Seal a round lead, 6.4 mm across, where it passes through the wall of a screwed-down cap on a motor.

Heights are from the motor's surface; depth runs inward from the cap's outer face.
- Lead centre: height 6.
- The cap's wall is 2 mm thick. Its notch is open at the bottom, 8.8 mm wide with a round top at height 10.4, and widens by 0.2 mm a side toward the foot.
- Below lies a flat gasket, whose top is at 1.55 once the cap is down.
- Behind the wall there is room to depth 4.15, up to a roof at 10.9, and 20 mm across.
- The piece is threaded on the lead first; then the cap comes down over both. It must not be pushed or pulled through the notch.
- Water jets and oil. Another part takes the lead's pull.
- 120,000 a year.

The cap's closing stroke does the sealing, so the grommet is made larger than its notch. It is compression moulded in nitrile, which stands oil.

In the notch it is 9.5 mm wide round a 6.3 mm bore, a wall of 1.6 mm. Between notch and lead only 1.2 mm is left, so the rubber is squeezed by a quarter. The foot is flat, flares with the notch and stands on the gasket, which closes the corner where the three parts meet.

Behind the wall a flange, 13 mm wide and 1.9 thick, reaches up to the roof and keeps the piece from being pulled out. It ends at depth 4, just inside the room.

Outside, a tapered nose 1.5 mm long supports the lead where it starts to bend.

The part in CadQuery (millimetres):

```python
"""Grommet. Drawn free: the outlet's notch squeezes it by a quarter round the lead, and presses its foot into the gasket."""

import cadquery as cq

OUTLET_H = 12.5
OUTLET_AXIS = 6
OUTLET_WALL = 2
OUTLET_ROOF = 1.6
GASKET_SQUEEZED = 1.55
CABLE_D = 6.4
GROMMET_D, GROMMET_NOSE, GROMMET_FLANGE_W, GROMMET_END = 9, 1.5, 13, 4


def arch(width, top, foot, y, flare=0):
    """A round-topped doorway across the lead, at y."""
    r = width / 2
    return (
        cq.Workplane("XZ", origin=(0, y, 0))
        .moveTo(r, top - r)
        .threePointArc((0, top), (-r, top - r))
        .lineTo(-r - flare, foot)
        .lineTo(r + flare, foot)
        .close()
    )


GROMMET_FLANGE_Y = OUTLET_WALL + 0.1

foot, top = GASKET_SQUEEZED, OUTLET_AXIS + GROMMET_D / 2
flange_h = OUTLET_H - OUTLET_ROOF - foot

nose = (
    cq.Workplane("XZ", origin=(0, 0, OUTLET_AXIS))
    .circle(GROMMET_D / 2 - 0.1)
    .extrude(GROMMET_NOSE, taper=5)
)
neck = arch(GROMMET_D + 0.5, top + 0.25, foot, 0, 0.35).extrude(-GROMMET_FLANGE_Y)
flange = (
    cq.Workplane("XZ", origin=(0, GROMMET_END, foot + flange_h / 2))
    .rect(GROMMET_FLANGE_W, flange_h)
    .extrude(GROMMET_END - GROMMET_FLANGE_Y)
    .edges("|Y")
    .fillet(0.5)
)
bore = (
    cq.Workplane("XZ", origin=(0, 0, OUTLET_AXIS))
    .circle(CABLE_D / 2 - 0.05)
    .extrude(2 * GROMMET_END, both=True)
)

result = nose.union(neck).union(flange).cut(bore)
```
